Four brake leads pass from a dusty brake chamber into the clean space of an optical encoder, through a 5.6 mm hole in an aluminium floor 2.8 mm thick. The hole must be closed round them. The leads are 0.7 mm in diameter and lie side by side at a pitch of 0.75 mm, in a straight row whose middle is 1 mm off the hole's centre. They are already threaded through and carry their crimped terminals when the closure goes in, from the encoder's side. There is no pressure and no movement, but the place reaches about 100 C. Annual quantity: 20,000.

Something soft that is squeezed into the hole stays there without a screw or glue, and can be pulled out again. I mould a plug in NBR, which bears the heat and the brake's surroundings.

It is 5.8 mm across, 0.2 over the hole, so it grips by its own squeeze. It is as long as the floor is thick, 2.8 mm, and stands out on neither side. A 0.4 mm chamfer at the front leads it in.

One slot, 0.7 mm wide and 2.95 long, takes the four leads in their row, 1 mm off centre. Four separate holes would leave only 0.05 mm of rubber between them, too little to mould. Behind the chamfer, at least 1 mm of rubber remains between slot and rim.

Since the leads already carry their terminals, they cannot be threaded. A knife slit from the rim to the slot, cut after moulding, lets them in sideways, and the hole presses it shut.

The plug alone does not quite close the hole. Between the round leads the straight slot leaves three gaps of 0.14 mm² each (0.75 x 0.7 less a lead's 0.385), and their wedges are up to 0.35 mm deep, too deep for a squeeze of 0.1 mm a side to fill. Brake dust would pass. So once the plug is in, I close the whole slot on the encoder's side with a bead of neutral-cure silicone, of a low-volatile grade because the vapours of an ordinary one would film the encoder's optics at 100 C. It is worked in between the leads from both sides of their row, stands about 1 mm high and laps the rubber by 0.5 mm all round, so that it stays on the plug. It cures before the encoder is closed, and can be peeled off again.

CAD program (CadQuery, mm):

```python
"""Lead bung. Pressed into the housing's port, it grips the brake's leads and, with a bead of sealant over its slot, keeps the brake's dust from the encoder; a knife slit lets the leads into the slot"""

import cadquery as cq

LEAD_IN = 0.4
FLANGE_T = 8
FRAME_AT, FRAME_L = FLANGE_T, 64
PLATE_AT = 69.6
PLATE_T = 2
DISC_T = 2
CENTRE_T = 0.8
ARMATURE_T = 2.6
BRAKE_GAP = 0.2
DISC_AT = PLATE_AT + PLATE_T
CENTRE_AT = DISC_AT + DISC_T
ARMATURE_AT = CENTRE_AT + CENTRE_T + DISC_T
YOKE_AT = ARMATURE_AT + ARMATURE_T + BRAKE_GAP
YOKE_L = 15.8
HOUSING_AT = FRAME_AT + FRAME_L
HOUSING_L = 28.5
FLOOR_Z = YOKE_AT + YOKE_L - HOUSING_AT
TRAY_L = 2.7
TRAY_Z = HOUSING_L - TRAY_L
PORT_D, PORT_R, BUNG_TIGHT = 5.6, 21.1, 0.1  # lets the brake's leads and their plug through the floor into the tray
BRAKE_WIRE_D, BRAKE_WIRE_R, BRAKE_WIRE_PITCH = 0.7, 22.1, 0.75  # four leads lie side by side in the bung

bung = (
    cq.Workplane("XY")
    .circle(PORT_D / 2 + BUNG_TIGHT)
    .extrude(TRAY_Z - FLOOR_Z)
    .edges("<Z")
    .chamfer(LEAD_IN)
    .pushPoints([(BRAKE_WIRE_R - PORT_R, 0)])
    .slot2D(3 * BRAKE_WIRE_PITCH + BRAKE_WIRE_D, BRAKE_WIRE_D, angle=90)
    .cutThruAll()
)

result = bung
```
